Two racks, one each side, turn this upright pinion through 90° and so drive a valve. Heights are from the racks' mid-height.

- Racks: module 2.5, 20°, 46 mm wide, pitch lines 22.5 mm from the axis. With the valve shut, a tooth gap of each faces the axis, the switch box's slot runs straight across them, and the cam's eye and the sleeve stand square to them.
- Housing: the pinion enters from below through a 52 mm bore that starts at −62.8. The upper hole is 22 mm, from 50 to 66.
- Guide rings 5.8 mm wide and 1.5 mm thick, and O-rings of 2.5 mm cord, in both holes.
- Stop cam: 23.66 mm square eye, its corners cut to 29.1 mm across, from 38.5 to 48.5, already in place when the pinion goes in.
- Washers up to 68, then a 22 mm circlip.
- Valve: a 17 mm square sleeve reaching up to −44.
- Switch box: VDI/VDE 3845 shaft end, 20 mm above the top face at 66, slot 4 x 4 mm.
- Position indicator: pushed over the shaft end from above; its barbs, 1.6 mm high and 20.8 mm apart, snap into a groove that starts at 72.

Torque reaches 283 Nm, and one rack alone can push with 7.6 kN. The top end stands in a hosed-down room. Make 3,000 a year.

Pitch lines 22.5 mm out at module 2.5 call for 18 teeth. They are 50 mm over the tips and so pass the 52 mm bore. On a 44 mm face, one tooth taking all of a rack's push bends at 7,600 / (44 × 2.5 × 0.31) = 223 MPa. C45, hardened, carries that and resists wear; nickel plating protects the exposed end.

The blank is turned and the teeth are hobbed. Necks of 36 mm, slimmer than the tooth roots, give the hob 20 mm of run-out below the teeth and 16.5 mm above.

Everything has to go in from below, so diameters step down toward the top: a 51.7 mm lower journal, the teeth, a 23.5 mm square for the cam and a 21.7 mm upper journal. The upper O-ring stands 23 mm across in its groove and still slips through the cam's eye.

The foot has a 17 mm square socket, 19 mm deep. Its pilot hole runs 3 mm deeper, for the broach's chips. The top has two flats 16 mm apart and the 4 mm slot.

CAD program (CadQuery, mm):

```python
"""Pinion."""

import math
import cadquery as cq

HALF_H = 66
LOW_D = 52
HIGH_D = 22
MODULE, TEETH, FACE_W, BACKLASH, PRESSURE_ANGLE = 2.5, 18, 44, 0.2, math.radians(20)
PITCH_R, RACK_PITCH = MODULE * TEETH / 2, MODULE * math.pi
PINION_FOOT, PINION_TOP, PINION_NECK, SOCKET, SOCKET_L = -62.5, HALF_H + 20, 36, 17, 19
DRIVE_AF, DRIVE_Z, SLOT_W, BARB_H = 16, 72, 4, 1.6  # VDI/VDE 3845 shaft, 20 high, slot 4 x 4
CAM_Z = 38.5
CAM_T = 10
CAM_SQUARE = 23.5
CAM_CORNER_D = 29
BAND_W, BAND_T, GROOVE_W, GROOVE_T = 6, 1.5, 3.3, 2
LOW_SEAL_Z, LOW_BAND_Z, HIGH_BAND_Z, HIGH_SEAL_Z, CLIP_Z = -61, -56, 51.5, 59.5, 68


def turned(profile):
    """Revolves corners (radius, height) about Z."""
    return cq.Workplane("XZ").polyline(profile).close().revolve(360, (0, 0, 0), (0, 1, 0))


def polar(radius, angle):
    return radius * math.cos(math.radians(angle)), radius * math.sin(math.radians(angle))


def groove(radius, floor, z, width):
    return [(radius, z), (floor, z), (floor, z + width), (radius, z + width)]


LOW_R, HIGH_R = LOW_D / 2 - 0.15, HIGH_D / 2 - 0.15
LOW_TOP, TIP_R = -42, PITCH_R + MODULE
LOW_GROOVES = [
    (LOW_R, LOW_D / 2 - GROOVE_T, LOW_SEAL_Z, GROOVE_W),
    (LOW_R, LOW_D / 2 - BAND_T, LOW_BAND_Z, BAND_W),
    (LOW_R, PINION_NECK / 2, LOW_TOP, -FACE_W / 2 - LOW_TOP),
]
HIGH_GROOVES = [
    (HIGH_R, HIGH_D / 2 - BAND_T, HIGH_BAND_Z, BAND_W),
    (HIGH_R, HIGH_D / 2 - GROOVE_T, HIGH_SEAL_Z, GROOVE_W),
    (HIGH_R, 10.5, CLIP_Z, 1.3),
    (HIGH_R, HIGH_R - 0.6, DRIVE_Z, BARB_H + 0.4),
]
PINION_PROFILE = [
    (LOW_R - 0.4, PINION_FOOT), (LOW_R, PINION_FOOT + 0.4), (LOW_R, LOW_TOP), (TIP_R, LOW_TOP),
    (TIP_R, FACE_W / 2), (PINION_NECK / 2, FACE_W / 2 + 1), (PINION_NECK / 2, CAM_Z),
    (CAM_CORNER_D / 2, CAM_Z), (CAM_CORNER_D / 2, CAM_Z + CAM_T - 0.2),
    (HIGH_R, CAM_Z + CAM_T - 0.2), (HIGH_R, PINION_TOP - 1), (HIGH_R - 0.6, PINION_TOP),
]
PILOT_R, PILOT_TOP = (SOCKET + 0.5) / 2, PINION_FOOT + SOCKET_L + 3


def tooth_gap():
    """The gap between two involute teeth, on +X."""
    base, root = PITCH_R * math.cos(PRESSURE_ANGLE), PITCH_R - 1.25 * MODULE

    def flank(r):
        roll = math.acos(min(base / r, 1))
        return polar(r, math.degrees((RACK_PITCH / 2 + BACKLASH) / (2 * PITCH_R) + math.tan(roll) - roll - math.tan(PRESSURE_ANGLE) + PRESSURE_ANGLE))

    side = [flank(base + (TIP_R + 0.3 - base) * (k / 5) ** 1.5) for k in range(6)]
    return (
        cq.Workplane("XY", origin=(0, 0, -FACE_W / 2 - 6))
        .polyline([(root, 0), (root, 0.6), (root + 0.3, 1.15), (root + 0.9, 1.45), side[0]])
        .spline(side[1:], includeCurrent=True)
        .lineTo(TIP_R + 1, 0)
        .mirrorX()
        .extrude(FACE_W + 7)
    )


pinion = turned([(0, PINION_FOOT), *PINION_PROFILE, (0, PINION_TOP)])
for sizes in LOW_GROOVES + HIGH_GROOVES:
    pinion = pinion.cut(turned(groove(*sizes)))

gap = tooth_gap().val()
gaps = cq.Workplane("XY").polarArray(0, 0, 360, TEETH).eachpoint(lambda loc: gap.moved(loc))
pinion = pinion.cut(gaps)

cam_waste = (
    cq.Workplane("XY", origin=(0, 0, CAM_Z))
    .circle(PINION_NECK / 2)
    .rect(CAM_SQUARE, CAM_SQUARE)
    .extrude(CAM_T)
)
flats = (
    cq.Workplane("XY", origin=(0, 0, DRIVE_Z))
    .pushPoints([(s * (DRIVE_AF / 2 + HIGH_D) / 2, 0) for s in (1, -1)])
    .rect(HIGH_D - DRIVE_AF / 2, 2 * HIGH_D)
    .extrude(PINION_TOP - DRIVE_Z)
)
slot = (
    cq.Workplane("XY", origin=(0, 0, PINION_TOP - SLOT_W))
    .rect(SLOT_W, 2 * HIGH_D)
    .extrude(SLOT_W)
)
pilot = turned([(0, PINION_FOOT), (PILOT_R, PINION_FOOT), (PILOT_R, PILOT_TOP), (0, PILOT_TOP + 0.6 * PILOT_R)])
socket = cq.Workplane("XY", origin=(0, 0, PINION_FOOT)).rect(SOCKET, SOCKET).extrude(SOCKET_L)

result = pinion.cut(cam_waste).cut(flats).cut(slot).cut(pilot).cut(socket)
```
